A hand fits through the air outlets of this transformer case, so a screen inside has to stop it above the coils. No 12 mm finger may get through or round it. It must pass the air that carries off 1.7 kW; the two outlets above it total 0.058 m², and the screen should not be the tighter place.

Measure from the case's middle at floor level: x to the sides, y to front and rear, z up.

- **Baffles:** two hang from the lid and carry the screen. Their flat lower faces lie at z 722.5, x ±198, y 116.5 to 138.5 at front and rear.
- **Outlet lips:** inner faces y ±177.5, their lower bends at about z 725. They end at x ±270 in front and ±220.5 at the rear.
- **Side ledges:** tops z 719.5, inner edges x ±276. Wings at the same level close the corners beside the lips, from y ±169.5 outward; they reach in to x ±272 in front and ±222.5 at the rear.
- **Hook holes:** one in the middle of each side, above the screen. Its tongue leans in to x ±278.8 at about z 763.
- **Below:** earthed core clamps up to z 694, coil tops at z 588.

The screen lifts straight out with the lid. Yearly need: 3,000.

The screen is a flat sheet of 1.5 mm DC01, 552 x 348, slotted on the turret, levelled, spot welded to the baffles and powder coated with the lid. With no bends it lifts out between the lips.

- **Slots:** 40 x 10, so a 12 mm finger stops. There are 190, each of 378 mm², which gives 0.072 m². That is more than the outlets' 0.058, so the screen is not the bottleneck.
- **Webs:** 6 between rows and 8 between slot ends.
- **Plain strips:** the rows are grouped 2, 15 and 2, which leaves a strip 22 wide under each baffle for the welds.
- **Edges:** front and rear edges stand about 4.5 from the lips' bends, and pass the lips' inner faces at 3.5 on the way up. The ends stand level with the ledges' inner edges and 1.5 above them, and pass the hook holes' tongues at 2.8. At the corners the ledges' wings run 4.5 under the screen. No finger gets round, yet nothing rubs when the lid is lifted.
- **Height:** the underside lies at z 721, 133 above the coils.

The model, in build123d:

```python
"""Vent screen. Hangs under the baffles from lip to lip and from ledge to ledge, so that a hand in a vent stays above all that is live or hot. It comes off with the lid. Its underside is on z = 0 here, which is z 721 in the case"""

from build123d import *

sheet = 1.5
screen_w = 552
screen_d = 348
screen_slot_w, screen_fields = 10, ((-152, 2), (0, 15), (152, 2))  # each field's middle and rows
slot_l = 40
slot_pitch = (48, 16)
slot_count = (10, 26)

with BuildPart() as screen:
    with BuildSketch():
        Rectangle(screen_w, screen_d)
        for y, rows in screen_fields:
            with Locations((0, y)):
                with GridLocations(*slot_pitch, slot_count[0], rows):
                    SlotOverall(slot_l, screen_slot_w, mode=Mode.SUBTRACT)
    extrude(amount=sheet)

result = screen.part
```
